Three cables, 17 mm across together, leave a servo motor through a 24 mm hole in its side, and this part must hold a slit rubber grommet, with a hole for each cable, round them so that coolant mist stays out. The motor offers a flat pad of 54 by 34 mm, centred on the hole, with M4 threads 21 mm to either side; a gasket 0.8 mm thick lies on the pad, and the grommet, 23.2 mm outside when free, stands 14 mm out from the pad. The cables bend and tug lightly as the arm moves, and with three such motors on each robot 3,000 are needed a year.

What seals the cables is the squeeze on the grommet. A 22 mm bore presses it in by 1.2 mm on the diameter and closes its slit.

The part is small and simple, so it is milled from aluminium flat bar and painted; it needs no die. The base follows the pad, 54 by 34 mm, and is 5.2 mm thick, which spreads the force of two M4 screws over the gasket. A round nose carries on to the grommet's full height and supports it over its length. The nose is 29 mm across. Its wall is 3.5 mm, and it clears the 7 mm screw heads by 3 mm.

The model, in FreeCAD:

```python
"""Large gland cover."""

import FreeCAD as App
import Part
from FreeCAD import Vector

GASKET = 0.8
CLEARANCE = {4: 4.5}
GLAND_COVER, GLAND_NOSE, GLAND_SEAL = 6, 14, 2.5
GLAND_SCREWS = [(-21, 0), (21, 0)]
LARGE_LEADS = 17


def gland_cover_outline():
    plate = Part.makeBox(54, 34, GLAND_COVER - GASKET, Vector(-27, -17, GASKET))
    corners = [e for e in plate.Edges if e.BoundBox.ZLength > 1]
    return plate.makeFillet(6, corners)


def gland_cover_cuts(bundle):
    seal_bore = Part.makeCylinder(bundle / 2 + GLAND_SEAL, GLAND_NOSE + 2, Vector(0, 0, -1))
    holes = [Part.makeCylinder(CLEARANCE[4] / 2, GLAND_COVER + 1.5, Vector(x, y, -1)) for x, y in GLAND_SCREWS]
    return [seal_bore] + holes


def gland_cover(bundle):
    nose = Part.makeCylinder((bundle + 12) / 2, GLAND_NOSE - GLAND_COVER, Vector(0, 0, GLAND_COVER))
    cover = gland_cover_outline().fuse(nose).removeSplitter()
    return cover.cut(gland_cover_cuts(bundle)).removeSplitter()


def make_large_gland_cover():
    return gland_cover(LARGE_LEADS)


result = make_large_gland_cover()
Part.show(result)
```
